- Foot of a 25 kg spraying drone: four of them carry it on hard ground and stubble.
- Each sits on a straight, level runner of 16 mm tube, 165 mm ahead of or behind the middle.
- To reach its place it is pushed along the tube from one end, round two bends of 48 mm radius: at the top of the leg and at its foot.
- After that the tube's two ends are clamped under the body, with four screws each, and a crossbar's tee is bolted round each of its two legs, with two bolts each.
- It must stay put in landings and in the van with nothing else to hold it.
- At rest on hard ground, the tube's underside must be at least 4 mm up.
- Load on each: 61 N at rest, 184 N in a hard landing.
- Surroundings: pesticide drift, water, sun, 0 to 40 °C.
- 1,200 a year.

The foot has to grip a tube, pass a bend and live outdoors in spray. EPDM does all three: it stretches, and it stands up to sun, water and most water-based sprays. It is moulded, since the outer edges are rounded.

The bore is 15 mm on a 16 mm tube. This 7% stretch holds the ring by friction, so it needs no screw or glue. A plain round bore also lets it follow the bends when it is pushed on. It can't be replaced by hand alone: the tube must first come off the drone, which takes eight leg screws and four tee bolts.

The outside is 26 mm, which leaves 5 mm of rubber under the tube to take the landing and keep the metal off the ground. The ring is 20 mm long. Its outer edges have a 4 mm radius, so that stubble slides past and does not roll the ring along the runner.

The part in build123d (millimetres):

```python
"""Skid ring, drawn on end: the level runner lies along z here, and the origin is in the ring's middle."""

from build123d import *

RUBBER_GRIP = 1
LEG_D = 16
RING_D = 26
RING_L = 20


def outline(points, plane=Plane.XZ):
    """A closed sketch through the points; a third number rounds that corner."""
    with BuildSketch() as flat:
        with BuildLine():
            Polyline([p[:2] for p in points], close=True)
        make_face()
        for x, y, *radius in points:
            if radius:
                fillet(flat.vertices().sort_by_distance((x, y, 0))[0], radius[0])
    face = flat.face()
    return plane * (face if face.normal_at().Z > 0 else -face)


bore = (LEG_D - RUBBER_GRIP) / 2
with BuildPart() as ring:
    revolve(outline([(bore, -RING_L / 2), (RING_D / 2, -RING_L / 2, 4), (RING_D / 2, RING_L / 2, 4), (bore, RING_L / 2)]))

result = ring.part
```
